This part closes the top of a camera turret's pan drive and holds two instruments over the turning spindle. Take the pan axis as datum, and the housing's top face, which is 100 mm across with four M3 threads at radius 46.25, at 45° to the axes. An encoder reader 5.5 mm high hangs below, held by three M3 screws from above at radius 28, the first at 30°; it reads a ring whose top is 6 mm below the housing's face. Its socket points up at radius 28, 80°. A slip ring with a 22 mm body goes down through the middle, and its flange has three M3 holes at radius 17.5, the first at 90°. Three motor wires come up at radius 37, 110°. A cap keeps the weather off. Forty are needed a year.

The encoder's gap is what matters: 6 mm less the reader's 5.5 leaves 0.5 mm. The lid must therefore be flat and sit directly on the housing, so that its underside sets the gap without shims.

A 3 mm plate of 6061-T6, laser-cut to 102 mm, does that and covers the housing's edge by 1 mm. The loads are only the slip ring's drag and two light instruments.

The slip ring's body passes a 22.4 mm hole. Its three screws have threads in the plate, six turns of M3, because nuts below would be near the turning parts. The reader's and housing's screws pass 3.4 mm holes, whose play lets the reader be centred over its ring. Two 7 mm holes let the reader's socket and the motor wires through, the latter in a grommet. The lid is deburred and anodised black.

The model, in CadQuery:

```python
"""Pan lid."""

import math
import cadquery as cq

CLEAR = {2.5: 2.9, 3: 3.4, 4: 4.5, 5: 5.5, 6: 6.6, 8: 9}
PLATE_T = 3
HOUSING_D = 100
LID_SCREW_R = 46.25
READER_SCREW_R = 28
SLIP_SCREW_R = 17.5
PAN_LEAD_D = 7


def polar(r, angle):
    return r * math.cos(math.radians(angle)), r * math.sin(math.radians(angle))


def ring(r, count, start=0):
    return [polar(r, start + 360 * k / count) for k in range(count)]


LID_SCREWS = ring(LID_SCREW_R, 4, 45)
READER_SCREWS = ring(READER_SCREW_R, 3, 30)
SLIP_SCREWS = ring(SLIP_SCREW_R, 3, 90)
PAN_LEADS = [polar(37, 110), polar(READER_SCREW_R, 80)]  # motor, encoder

result = (
    cq.Workplane("XY")
    .circle(HOUSING_D / 2 + 1)
    .circle(22.4 / 2)
    .pushPoints(LID_SCREWS + READER_SCREWS)
    .circle(CLEAR[3] / 2)
    .pushPoints(SLIP_SCREWS)
    .circle(3 / 2)  # tapped M3
    .pushPoints(PAN_LEADS)
    .circle(PAN_LEAD_D / 2)
    .extrude(PLATE_T)
)
```
